Twenty-four lead-acid cells, 23 kg each, stand in a painted steel tray on a rail cart. We want a layer between the cells and the tray floor, to stop them sliding and to protect the paint if a cell leaks acid.

Inside, the tray measures 854 mm between its two welded sides. Their fillet welds run inside, in the corner between side and floor. In the other direction it is 862 mm between bent walls, whose inner bend radius of 8 mm eats into the flat floor. The cells form a block of 840 x 848 mm, centred. Height is short above them, so stay within 6 mm. The layer is fixed to the floor before the cells go in and should last as long as the tray. One per cart, 40 carts a year.

Acid rules out felt and most cheap matting. EPDM sheet resists it, grips both cell and paint, and can be glued down.

Load is no problem: 24 x 23 kg on 0.71 m2 is under 8 kPa, so the sheet hardly squeezes. I take 3 mm, half of the height allowed.

One way the mat is 840 mm, the same as the block of cells, which leaves 7 mm for the fillet weld at each side. At 852 mm, 1 mm clear of each side, it would be too long: the welds, with legs of 4 to 6 mm on this 6 mm plate, would reach 3 to 5 mm under its edges and hold them off the floor. The other way it is 846 mm, exactly the flat floor between the bends. If it were larger, its edges would ride up the radius and tilt the outer cells. The cells pass its edge by 1 mm there, which does no harm.

A plain rectangle, laser-cut from sheet, needs no die at this number. It has no holes for leaked acid to pass. Its edges are open, though: acid runs off them on to the 7 to 8 mm of painted floor left all round, and can creep under the mat. The mat alone doesn't protect the paint there. So once it is glued down, and before the cells go in, that strip is filled up to the mat's top with a butyl sealant rated for battery acid, which holds on both EPDM and paint.

The model, in CadQuery, shows the mat without the sealant:

```python
"""Tray mat."""

import cadquery as cq

cell_w = 140
cell_length = 212
cell_columns, cell_rows = 6, 4
tray_t = 6
tray_r = 8
mat_t = 3
packing_gap = 7
tray_half_w, tray_half_l = cell_columns * cell_w / 2 + packing_gap, cell_rows * cell_length / 2 + packing_gap + tray_t
length = 2 * (tray_half_w - packing_gap)  # as long as the block of cells; the gap clears the side's weld, and is filled with sealant
width = 2 * (tray_half_l - tray_t - tray_r)
t = mat_t

result = cq.Workplane("XY").rect(length, width).extrude(t)
```
